Between the steel front of a spray controller and its 0.125 mm printed film goes a layer that fixes the film, closes the film's display window and lamp holes, and leaves the film free to flex over five keys. The panel is 228.4 x 79 mm; its lowest 3 mm curve back into the case's floor, and its lower corners are notched 5 mm each way; from 52 to 68 mm up, the last 3 mm at each side curve back as well, between slots 2 mm high and 5 mm deep. Taking x from its middle and z from its bottom edge, switch buttons stand 0.5 mm proud of the steel at x/z 43.2/18, 50/11.2, 50/24.8, 77.5/11.2 and 77.5/24.8, and travel 0.25 mm; lamps shine at 68.3/11.2 and 68.3/24.8, and a 65 x 17.5 mm display opening is centred on 59/50. Coupler nuts 18.5 mm across seat on the steel at -96.5/24 and -96.5/52, a 40 mm gauge passes at -17/38, where its 45 mm bezel is clamped on the layers with 200 N, and a 30 mm regulator neck passes at -65.5/38, whose 36 mm ring nut may press on the layers with 100 N. The shop needs 2,000 a year.

Clear polyester does all three jobs in one sheet: adhesive on both faces holds the film, and leaving it off at the window and lamps keeps those clear. The thickness is 0.5 mm, so the film just meets the buttons at rest and still has twice their travel before it touches steel.

Two bays free the film, 28 × 27.8 mm round the three left keys and 18 × 27.8 mm round the two right ones. Every key centre is at least 5.5 mm from a bay's edge, which keeps the film soft. The 10 mm strip left between the bays covers the lamp holes.

The sheet keeps to the panel's flat. If it started 0.5 mm above the panel's bottom edge, its lowest 2.5 mm would hang over the bend, and with bays from z 4.5 only 1.5 mm of adhesive would grip flat steel below them. Sides 0.5 mm from the panel's would hang 2.5 mm over the side bends too, and cover their slots. So the lower edge lies at z 3.5 and the sides at x ±108.7, which clears side bends, slots and corner notches, and the bays start at z 5.7; that puts 2.2 mm of adhesive on the flat below the bays, keeps 2.45 mm beside the coupler nuts' openings and leaves the lower keys their 5.5 mm. The film's designer is asked for the same outline: its lower edge 3 mm higher, at z 3.5, and its sides 5 mm further in, at x ±108.7.

Openings of 19.5 mm clear the coupler nuts. The regulator's opening is 31.5 mm, which leaves about 200 mm² under the ring nut, so 100 N presses with only 0.5 MPa. The gauge's opening is 42 mm, which leaves 205 mm² under its bezel, so 200 N presses with 1 MPa, still little for polyester.

It is cut, adhesive and liners included, on a steel-rule die.

The part in CadQuery (millimetres):

```python
"""Overlay backing. It sticks the overlay to the wall, and closes the window and the lamps' holes."""

import cadquery as cq

CASE_W = 232
CASE_H = 81
T = 1.5
BEND_R, RELIEF = 1.5, 2  # the wall's inside bend radius, and the reliefs beside its bends
CORNER_R = 2.5
HALF, WALL_H = CASE_W / 2 - T - 0.3, CASE_H - T - 0.5  # the chassis leaves room for two coats and the brake's scatter
FLAT_HALF, FLAT_Z = HALF - T - BEND_R - RELIEF, T + BEND_R  # the wall's flat, inside the side reliefs and above the floor's bend
BACKING = 0.5  # clear polyester with adhesive on both sides, except at the window and the lamps
INSET = 0.5  # of the overlay from the wall's flat and holes
AXIS_Z, OUTLET_X, OUTLET_PITCH, REG_X, GAUGE_X = 38, -96.5, 28, -65.5, -17
OUTLET_Z = [AXIS_Z + OUTLET_PITCH / 2, AXIS_Z - OUTLET_PITCH / 2]  # trigger air at supply pressure, regulated atomising air
M12_HOLE = 12.2
REG_HOLE = 30.5
GAUGE_HOLE = 41
AIR_HOLES = [*[(OUTLET_X, z, M12_HOLE) for z in OUTLET_Z], (REG_X, AXIS_Z, REG_HOLE), (GAUGE_X, AXIS_Z, GAUGE_HOLE)]
NUT_ROUND = 18.5
OVERLAY_HOLES = [(x, z, (NUT_ROUND if x == OUTLET_X else d) + 2 * INSET) for x, z, d in AIR_HOLES]
KEY_BAYS, BAY_Z, BAY_H, BAY_R = [(48, 28), (81, 18)], 19.6, 27.8, 3  # middle and width of where the backing leaves the film free to flex


def overlay(thickness):
    body = (
        cq.Workplane("XY")
        .center(0, (FLAT_Z + WALL_H) / 2)
        .rect(2 * (FLAT_HALF - INSET), WALL_H - FLAT_Z - 2 * INSET)
        .extrude(thickness)
        .edges("|Z and >Y")
        .fillet(CORNER_R)
    )
    for x, y, d in OVERLAY_HOLES:
        body = body.cut(cq.Workplane("XY").center(x, y).circle(d / 2).extrude(thickness))
    return body


backing = overlay(BACKING)
for x, width in KEY_BAYS:
    bay = cq.Workplane("XY").center(x, BAY_Z).rect(width, BAY_H).extrude(BACKING).edges("|Z").fillet(BAY_R)
    backing = backing.cut(bay)

result = backing
```
